- Red cover that closes the outer end of a drone arm and holds a navigation lamp.
- Datum: the arm's axis on the flat front of the aluminium mount; y outward, z up.
- Mount front: 40 mm wide at its top, z 40; 56 mm from z 17.5 to 0; then round, 28 mm radius, down to z -28.
- Behind it is a 48.2 mm round hole, 19 mm deep, with flats 48.4 mm apart from z -5 to 5. Above it a 30 mm wide opening for leads reaches up to z 38.5; the cap covers this too. M3 screws can enter through the flats, 8.5 mm behind the face at z 0.
- Lens: its pane, 19.7 × 40.7 mm, shows at the front, centred on the axis. Its flange, 22.4 × 43.4 mm, is bonded from behind. The lamp reaches 11.6 mm behind the flange's front and must clear the mount; only its connector reaches into the hole.
- Hosed down, knocked by branches; any water that gets in must run out.
- 1,000 a year.

Behind a 2 mm front wall the lamp takes 11.6 mm; 2.4 mm of clearance makes the cap 16 mm deep. It is injection moulded in PC-ABS, which takes knocks from branches and can be coloured red throughout.

The faceted outline follows the mount's front at the top and shoulders. At the bottom it reaches z -33, past the mount's edge at -28. Its inside ends at -30.8, which leaves an open slot of nearly 3 mm where water drains.

The window is 20.2 × 41.2 mm at the front and tapers slightly inward, so the lens's pane fits and its flange rests behind the wall.

Two tabs, 10 mm high and about 4 mm thick, reach 14 mm into the mount. They hold threaded inserts for the M3 side screws. The tabs, like the shell, release along the arm's axis. The insert holes run across it, so they are drilled in a jig and the mould needs no slides.

The part in CadQuery (millimetres):

```python
"""Lamp cap.

The origin is the brief's datum, but y runs the other way: the front faces -y and the tabs point to +y.
Only mount_front and cap_screw_y count from the motor's shaft.
"""

import math
import cadquery as cq

mount_half = 28
mount_front = -55
chamber_half = 24.2
cap_screw_y = -46.5
cap_facets = [
    [(28, 0, 17.5), (28, 0, -10.5), (16, 0, -33), (26.5, 6, 15.5), (26.5, 6, -10.3), (15.5, 6, -32.5), (18, 9.5, 15.5), (18, 9.5, -10), (14, 9.5, -29)],
    [(18.5, 0, 39.5), (22.5, 0, 34), (28, 0, 17.5), (19, 0, 1), (17.5, 8, 38.5), (21, 10, 34.5), (19.5, 11, 34), (27, 9, 18), (18, 11, 2.5)],
    [(17, 8, 38.5), (19, 11, 34), (19, 11, 5), (19.1, 7, 5), (19.1, 7, 34), (14, 16, 26.5), (14, 16, 0), (16.5, 13.5, -1), (12, 16, -23), (13.5, 11.5, -27.5), (14, 7, -28)],
]
cap_rooms = [
    [(25.8, 0, 17), (25.8, 0, -9.8), (14.7, 0, -30.8), (24.6, 4.6, 15), (24.6, 4.6, -9.6), (14.4, 4.6, -30.4), (17, 7.3, 15), (17, 7.3, -9.3), (13, 7.3, -27.5)],
    [(17.3, 0, 37.3), (20.5, 0, 33), (25.8, 0, 17), (17.5, 0, 2.5), (16.4, 6.8, 36.4), (18.8, 8.2, 33.3), (24.7, 7, 17.8), (16.5, 8.8, 4)],
    [(17.2, 0, 33), (17.2, 0, 4), (12.2, 0, -26.5), (16.8, 9.8, 32), (16.8, 9.8, 5), (12.6, 14, 25.5), (12.6, 14, 0), (11.5, 14, -22), (11.8, 10, -26)],
]
cap_deep, cap_wall = 16, 2
pane_w = 20
pane_h = 41
pane_corner = 2
tab_x, tab_t, tab_h, tab_long = chamber_half - 0.15, 4, 10, 14
SIDES = (-1, 1)


def drafted(origin, width, high, corner, long, draft=1):
    """A rounded block that narrows along +y from its origin."""
    less = 2 * long * math.tan(math.radians(draft))
    start = cq.Sketch().rect(width, high).vertices().fillet(corner)
    end = cq.Sketch().rect(width - less, high - less).vertices().fillet(corner - less / 2)
    return (
        cq.Workplane(cq.Plane(origin, (1, 0, 0), (0, 1, 0)))
        .placeSketch(start, end.moved(cq.Location((0, 0, long))))
        .loft(ruled=True)
    )


tab_screw_y = cap_screw_y - mount_front


def faceted(points):
    """The convex hull of the points and their mirror images in x."""
    corners = [cq.Vector(s * x, -deep, z) for x, deep, z in points for s in SIDES]

    # A plane through three corners bounds the hull if no corners lie on both sides of it
    facets = {}
    for i, a in enumerate(corners):
        for j in range(i):
            for k in range(j):
                normal = (corners[j] - a).cross(corners[k] - a)
                if normal.Length < 1e-6:
                    continue
                normal = normal.normalized()
                heights = [(p - a).dot(normal) for p in corners]
                if max(heights) > 1e-6 and min(heights) < -1e-6:
                    continue
                if max(heights) > 1e-6:
                    normal = normal * -1
                facets[tuple(n for n, h in enumerate(heights) if abs(h) <= 1e-6)] = normal

    faces = []
    for members, normal in facets.items():
        outline = [corners[n] for n in members]
        center = sum(outline, cq.Vector()) * (1 / len(outline))
        x_dir = (outline[0] - center).normalized()
        y_dir = normal.cross(x_dir)
        outline.sort(key=lambda p: math.atan2((p - center).dot(y_dir), (p - center).dot(x_dir)))
        faces.append(cq.Face.makeFromWires(cq.Wire.makePolygon(outline, close=True)))
    return cq.Workplane(obj=cq.Solid.makeSolid(cq.Shell.makeShell(faces)))


cap = faceted(cap_facets[0])
for points in cap_facets[1:]:
    cap = cap.union(faceted(points))
for points in cap_rooms:
    cap = cap.cut(faceted(points))
cap = cap.cut(drafted((0, -cap_deep, 0), pane_w + 0.2, pane_h + 0.2, pane_corner, cap_wall + 0.5, 2))

# Tabs that reach into the mount
for s in SIDES:
    foot = (s * (tab_x - tab_t / 2 + 0.05), -6.2, 0)
    cap = cap.union(drafted(foot, tab_t + 0.1, tab_h, 1, tab_long + 6.2, 0.6))
cap = cap.cut(cq.Workplane("YZ").center(tab_screw_y, 0).circle(4 / 2).extrude(mount_half, both=True))

result = cap
```
